Needed: the rear end of a servo motor, carrying bearing, brake and encoder. z runs rearward from the motor's mounting face, y up.

- Housing: joint z 147, bore 176 H6, outline 190 across with corner channels, M6 screws at (±56, 85) and (±85, −56), 4 mm dowel at (83, 53).
- Steel bearing liner: 78.09 outside, z 128 to 151; bearing 72 outside, stopped at z 151; 1,760 N radial.
- Brake: 160 outside with flats at y ±74, the lower one letting the sensor leads past, 88.2 bore, seated at z 146, four M5 on a 150 circle at 45°, 67 N m.
- Encoder: two M3 at (±29, 0) on z 159; circlip pliers must reach the 35 mm shaft.
- Cover: 119.4 round; 120 gasket on z 155.2; M4 at (±37, ±37).
- Sensor leads: 7.2 mm sleeve at radius 49, 300°.
- M4 air port at (77, 7).
- Washing water; 3,000 a year.

Brake and bearing share the same length, so the bearing sits in an 88 mm hub that passes through the brake. With a 78 mm liner seat the hub keeps 5 mm of wall, and the steel liner is 0.09 mm tight.

The shield is gravity die cast in A356. The spigot and liner seat are turned in one chucking, which keeps the bearing true to the housing. A 2 mm O-ring groove in the spigot seals the joint.

Behind the brake stand eight ribs, and four of them take its screws. The pockets between them stop at z 149.5 and leave 5.7 mm under the cover's seat. The bearing's shoulder opens to 64, and a 48 mm bore beyond it admits the pliers. A 75 mm boss raises the encoder's seat to z 159.

The outside is a shallow dome. Its four corners are lowered to z 153, giving the screws flat seats on 6 mm of metal. A shallow vent behind the port lets air past the brake.

CAD program (FreeCAD, mm):

```python
"""Rear shield."""

import math
import FreeCAD as App
import Part
from FreeCAD import Vector

FRAME = 190
HALF = FRAME / 2
LEAD = 0.5  # chamfer of seats and spigots
DRAFT = 1
SHIELD_DRAFT = 1.5
POCKET_DRAFT = 2.5
HOUSING_END = 147  # seam to the rear shield
FLAT = 30  # half width of the flats
SIDE_ARC, BOTTOM_ARC = 350, 300
CHANNEL, CHANNEL_R, CORNER_R = 62, 16, 6  # corner channels that clear the mounting bolts
REAR_SEAT = 176
SPIGOT_PLAY = 0.02
GLAND_DEPTH = 1.6
GLAND_W = 2.8
CORNER_SCREW = (56, 85)
REAR_SCREWS = [(i * x, y) for x, y in (CORNER_SCREW, (CORNER_SCREW[1], -CORNER_SCREW[0])) for i in (-1, 1)]
DOWEL_D = 4
DOWEL_IN = 4.5
REAR_DOWEL = (83, 53)
CLEARANCE = {2.5: 2.9, 3: 3.4, 4: 4.5, 5: 5.5, 6: 6.6}
PITCH = {2.5: 0.45, 3: 0.5, 4: 0.7, 5: 0.8, 6: 1, 8: 1.25, 12: 1.75}
BRAKE_TAP = (5, 8.3, 9.6)
COVER_TAP = (4, 6.7, 7.8)
REAR_BEARING, REAR_BEARING_Z = (35, 72, 17, 11, 9), 134  # 6207
REAR_BEARING_END = REAR_BEARING_Z + REAR_BEARING[2]
LINER_WALL = 3
RIBS = 8
RIB_W = 7
CAST_FILLET = 3
DOME_R, DOME_TOP = 750, 161.4
EDGE_R = 0.8
SEAT_Z, SEAT_EDGE, SEAT_R = 153, 42, 20  # the four lowered corners
RECESS_D, RECESS_Z = 120.6, 155.2  # round seat of the cover
PORT, PORT_D, PORT_SINK_D, PORT_Z = (77, 7), 4, 10, 154
PORT_VENT = (8, 1)  # lets the port's air past the brake
REAR_SPIGOT_Z, REAR_GLAND_Z, REAR_SPIGOT_R = 139, 141.5, 82
LAND_Z, REAR_FLOOR, REAR_POCKET = 146, 149.5, (47, 80)  # seat of the brake, and pockets in it
REAR_HUB_D, REAR_HUB_Z = 88, 128
BOSS_D, BOSS_Z, BOSS_BORE, SHOULDER_D = 75, 159, 48, 64  # seat of the encoder
BRAKE_CIRCLE, ARM_CIRCLE = 150, 58
PASSAGE_R = 49
PASSAGE_ANGLE = 300
PASSAGE_D = 7
COVER_SCREW = 37
COVER_SCREWS = [(i * COVER_SCREW, j * COVER_SCREW) for i in (-1, 1) for j in (-1, 1)]
K5 = 0.01
Z_AXIS = Vector(0, 0, 1)


def tan(degrees):
    return math.tan(math.radians(degrees))


def polar(r, degrees):
    return r * math.cos(math.radians(degrees)), r * math.sin(math.radians(degrees))


def arc_fall(radius, start, end):
    """How far a flat arc falls between two distances from its crown."""
    return math.sqrt(radius**2 - start**2) - math.sqrt(radius**2 - end**2)


def turned(*points):
    """Half a section (radius, z), revolved about z."""
    corners = [Vector(r, 0, z) for r, z in points]
    return Part.Face(Part.makePolygon(corners + corners[:1])).revolve(Vector(0, 0, 0), Z_AXIS, 360)


def tube(inside, outside, start, end):
    return turned((inside / 2, start), (outside / 2, start), (outside / 2, end), (inside / 2, end))


def dome(radius, top, reach, bottom):
    crown = Vector(0, 0, top)
    middle = Vector(0, reach / 2, top - arc_fall(radius, 0, reach / 2))
    rim = Vector(0, reach, top - arc_fall(radius, 0, reach))
    sides = Part.makePolygon([rim, Vector(0, reach, bottom), Vector(0, 0, bottom), crown])
    profile = Part.Wire([Part.Arc(crown, middle, rim).toShape()] + sides.Edges)
    return Part.Face(profile).revolve(Vector(0, 0, 0), Z_AXIS, 360)


def outline(arcs, z, inset=0):
    """A closed wire of tangent arcs (centre, radius, from angle, to angle) and the lines between them.

    It runs counterclockwise; hollow arcs run clockwise.
    """
    runs = []
    for (x, y), radius, start, end in arcs:
        r = radius - inset if end > start else radius + inset
        runs.append([Vector(x, y, z) + Vector(*polar(r, a), 0) for a in (start, (start + end) / 2, end)])
    edges = []
    for run, following in zip(runs, runs[1:] + runs[:1]):
        edges.append(Part.Arc(*run).toShape())
        if run[2].distanceToPoint(following[0]) > 1e-6:
            edges.append(Part.makeLine(run[2], following[0]))
    return Part.Wire(edges)


def drafted(arcs, start, end, angle):
    """The outline drawn up from start to end, its sides leaning in."""
    return Part.makeLoft([outline(arcs, start), outline(arcs, end, (end - start) * tan(angle))], True, True)


def tapped(tap, point=140):
    """What drill and tap take out below z = 0."""
    d, thread, drilled = tap
    core = (d - PITCH[d]) / 2
    return turned((0, 0), (d / 2, 0), (d / 2, -thread), (core, -thread), (core, -drilled), (0, -drilled - core * tan(90 - point / 2)))


def bored(d, start, end, points):
    """Round holes from start up to end."""
    return [Part.makeCylinder(d / 2, end - start, Vector(x, y, start)) for x, y in points]


BRAKE_SCREWS = [polar(BRAKE_CIRCLE / 2, 45 + 90 * k) for k in range(4)]
ARM_SCREWS = [(-ARM_CIRCLE / 2, 0), (ARM_CIRCLE / 2, 0)]
CHANNEL_FOOT = CHANNEL + (HALF - CHANNEL) * tan(DRAFT)
FLAT_EDGE = HALF - FLAT * tan(DRAFT)


def body_arcs():
    """The outline that the shield shares with the housing, before the flats are taken off its sides and bottom."""
    lean = math.cos(math.radians(DRAFT))

    # side arc and the corners at its ends
    side_x = FLAT_EDGE - math.sqrt(SIDE_ARC**2 - FLAT**2)
    corner_y = CHANNEL - CORNER_R
    corner_x = side_x + math.sqrt((SIDE_ARC - CORNER_R)**2 - corner_y**2)
    side_angle = math.degrees(math.asin(corner_y / (SIDE_ARC - CORNER_R)))

    # corner channels
    channel_y = CHANNEL + CHANNEL_R
    channel_x = CHANNEL + (HALF - channel_y) * tan(DRAFT) + CHANNEL_R / lean
    top = (CHANNEL + CORNER_R * tan(DRAFT) - CORNER_R / lean, HALF - CORNER_R)

    # bottom arc, from the heel to the flat
    fall = arc_fall(BOTTOM_ARC, FLAT, CHANNEL)
    heel = Vector(CHANNEL + fall * tan(DRAFT), fall - HALF, 0)
    foot = Vector(FLAT, -HALF, 0)
    chord = heel - foot
    inward = Vector(-chord.y, chord.x, 0).normalize()
    bottom = (heel + foot) * 0.5 + inward * math.sqrt(BOTTOM_ARC**2 - (chord.Length / 2)**2)

    # rounding of the heel
    along = Vector(*polar(1, 90 - DRAFT), 0)
    base = Vector(CHANNEL - CORNER_R / lean, -HALF, 0)
    gap = base - bottom
    b = gap.dot(along)
    heel_centre = base + along * (-b - math.sqrt(b**2 - gap.dot(gap) + (BOTTOM_ARC - CORNER_R)**2))
    heel_angle = math.degrees(math.atan2(heel_centre.y - bottom.y, heel_centre.x - bottom.x))

    right = [
        ((bottom.x, bottom.y), BOTTOM_ARC, -90, heel_angle),
        ((heel_centre.x, heel_centre.y), CORNER_R, heel_angle, -DRAFT),
        ((channel_x, -channel_y), CHANNEL_R, 180 - DRAFT, 90),
        ((corner_x, -corner_y), CORNER_R, -90, -side_angle),
        ((side_x, 0), SIDE_ARC, -side_angle, side_angle),
        ((corner_x, corner_y), CORNER_R, side_angle, 90),
        ((channel_x, channel_y), CHANNEL_R, 270, 180 + DRAFT),
        (top, CORNER_R, DRAFT, 90),
    ]
    left = [((-x, y), r, 180 - end, 180 - start) for (x, y), r, start, end in reversed(right)]
    return right + left


def flats(z, inset=0):
    """The flats of the sides and the bottom, as a figure that is open-handed at the top."""
    tip = HALF - inset / math.cos(math.radians(DRAFT))
    low = HALF - inset
    right = [(tip - low * tan(DRAFT), -low), (tip, 0), (tip - FRAME * tan(DRAFT), FRAME)]
    points = [Vector(x, y, z) for x, y in right + [(-x, y) for x, y in reversed(right)]]
    return Part.makePolygon(points + points[:1])


def rear_plate():
    """The domed plate as the die gives it, full size at its joint face."""
    end = DOME_TOP + 1
    plate = drafted(body_arcs(), HOUSING_END, end, SHIELD_DRAFT)
    plate = plate.common(Part.makeLoft([flats(HOUSING_END), flats(end, (end - HOUSING_END) * tan(SHIELD_DRAFT))], True, True))
    plate = plate.common(dome(DOME_R, DOME_TOP, 1.25 * HALF, HOUSING_END))
    top = max(plate.Faces, key=lambda f: f.CenterOfMass.z)
    rim = [e for e in top.Edges if math.hypot(e.CenterOfMass.x, e.CenterOfMass.y) > CHANNEL]
    return plate.makeFillet(EDGE_R, rim)


def rear_pockets():
    """Cast pockets behind the brake, between straight ribs that take its screws; one rib swells round the port."""
    start = LAND_Z - 2
    pitch = 360 / RIBS
    side = RIB_W + CAST_FILLET
    inner, outer = REAR_POCKET[0] + CAST_FILLET, REAR_POCKET[1] - CAST_FILLET
    inner_angle = math.degrees(math.asin(side / inner))
    outer_angle = math.degrees(math.asin(side / outer))
    plain = [(polar(outer, outer_angle), CAST_FILLET, -90, outer_angle)]

    # the corner that gives way to the port
    swell = PORT_SINK_D / 2 + 2
    reach = swell + CAST_FILLET
    low_angle = math.degrees(math.asin((side - PORT[1]) / reach))
    low = (PORT[0] - math.sqrt(reach**2 - (side - PORT[1])**2), side)
    port_r = math.hypot(*PORT)
    high_angle = math.degrees(math.atan2(PORT[1], PORT[0]) + math.acos((outer**2 + port_r**2 - reach**2) / (2 * outer * port_r)))
    high = polar(outer, high_angle)
    port_angle = math.degrees(math.atan2(high[1] - PORT[1], high[0] - PORT[0]))
    swollen = [
        (low, CAST_FILLET, -90, -low_angle),
        (PORT, swell, 180 - low_angle, port_angle),
        (high, CAST_FILLET, port_angle - 180, high_angle),
    ]

    pockets = []
    for k in range(RIBS):
        corner = plain if k else swollen
        arcs = corner + [
            ((0, 0), REAR_POCKET[1], corner[-1][3], pitch - outer_angle),
            (polar(outer, pitch - outer_angle), CAST_FILLET, pitch - outer_angle, pitch + 90),
            (polar(inner, pitch - inner_angle), CAST_FILLET, pitch + 90, pitch + 180 - inner_angle),
            ((0, 0), REAR_POCKET[0], pitch - inner_angle, inner_angle),
            (polar(inner, inner_angle), CAST_FILLET, 180 + inner_angle, 270),
        ]
        pocket = drafted(arcs, start, REAR_FLOOR, 2 * POCKET_DRAFT)
        pocket = pocket.makeFillet(CAST_FILLET / 2, [e for e in pocket.Edges if e.CenterOfMass.z > REAR_FLOOR - 0.01])
        pockets.append(pocket.rotated(Vector(0, 0, 0), Z_AXIS, k * pitch))
    return pockets


def rear_bore():
    """(radius, z) from the hub's end: liner seat, shoulder, opening for the circlip pliers."""
    seat = REAR_BEARING[1] / 2 + LINER_WALL
    return [(seat + LEAD, REAR_HUB_Z), (seat, REAR_HUB_Z + 2 * LEAD), (seat, REAR_BEARING_END), (SHOULDER_D / 2, REAR_BEARING_END),
            (SHOULDER_D / 2, REAR_BEARING_END + 1), (BOSS_BORE / 2, REAR_BEARING_END + 1), (BOSS_BORE / 2, BOSS_Z)]


SEATS = [((i * x, y), (i, j)) for i in (-1, 1) for x, y, j in ((SEAT_EDGE, CHANNEL, 1), (round(CHANNEL_FOOT, 1), -SEAT_EDGE, -1))]


def lowered_corners():
    corners = []
    for (x, y), (i, j) in SEATS:
        box = Part.makeBox(HALF, HALF, DOME_TOP - SEAT_Z, Vector(min(x, x + i * HALF), min(y, y + j * HALF), SEAT_Z))
        corners.append(box.makeFillet(SEAT_R, [e for e in box.Edges if e.BoundBox.ZLength > 1]))
    return corners


# the cut edges of the cover's seat, the port's seat and the lowered corners are broken by 0.3 mm, and drawn square
spigot, hub = (REAR_SEAT - SPIGOT_PLAY) / 2, REAR_HUB_D / 2
lean = (LAND_Z - REAR_SPIGOT_Z) * tan(POCKET_DRAFT)
shield = rear_plate().fuse(
    turned((0, HOUSING_END), (spigot, HOUSING_END), (spigot, REAR_SPIGOT_Z + 2 * LEAD), (spigot - 2 * LEAD, REAR_SPIGOT_Z), (REAR_SPIGOT_R + lean, REAR_SPIGOT_Z),
           (REAR_SPIGOT_R, LAND_Z), (hub, LAND_Z), (hub, REAR_HUB_Z + LEAD), (hub - LEAD, REAR_HUB_Z), (0, REAR_HUB_Z))).removeSplitter()
shield = shield.cut(rear_pockets())
shield = shield.cut(tube(REAR_SEAT - 2 * GLAND_DEPTH, REAR_SEAT, REAR_GLAND_Z, REAR_GLAND_Z + GLAND_W))
shield = shield.cut(turned((0, BOSS_Z), (BOSS_D / 2, BOSS_Z), (BOSS_D / 2, RECESS_Z), (RECESS_D / 2, RECESS_Z), (RECESS_D / 2, DOME_TOP + 1), (0, DOME_TOP + 1)))
shield = shield.cut(turned((0, REAR_HUB_Z), *rear_bore(), (0, BOSS_Z)))
shield = shield.cut(lowered_corners())
shield = shield.cut(bored(CLEARANCE[6], HOUSING_END, SEAT_Z, REAR_SCREWS))
shield = shield.cut(bored(PORT_SINK_D, PORT_Z, DOME_TOP, [PORT]))
shield = shield.cut(bored(PORT_D, LAND_Z, PORT_Z, [PORT]))
shield = shield.cut(bored(PORT_VENT[0], LAND_Z, LAND_Z + PORT_VENT[1], [PORT]))
shield = shield.cut(bored(PASSAGE_D, LAND_Z, RECESS_Z, [polar(PASSAGE_R, PASSAGE_ANGLE)]))
shield = shield.cut(bored(3, REAR_BEARING_END, BOSS_Z, ARM_SCREWS))
brake_hole = tapped(BRAKE_TAP).rotated(Vector(0, 0, 0), Vector(1, 0, 0), 180)
shield = shield.cut([brake_hole.translated(Vector(x, y, LAND_Z)) for x, y in BRAKE_SCREWS])
cover_hole = tapped(COVER_TAP, 180)
shield = shield.cut([cover_hole.translated(Vector(x, y, RECESS_Z)) for x, y in COVER_SCREWS])
shield = shield.cut(bored(DOWEL_D - 2 * K5, HOUSING_END, HOUSING_END + DOWEL_IN + LEAD, [REAR_DOWEL]))

result = shield.removeSplitter()
Part.show(result)
```
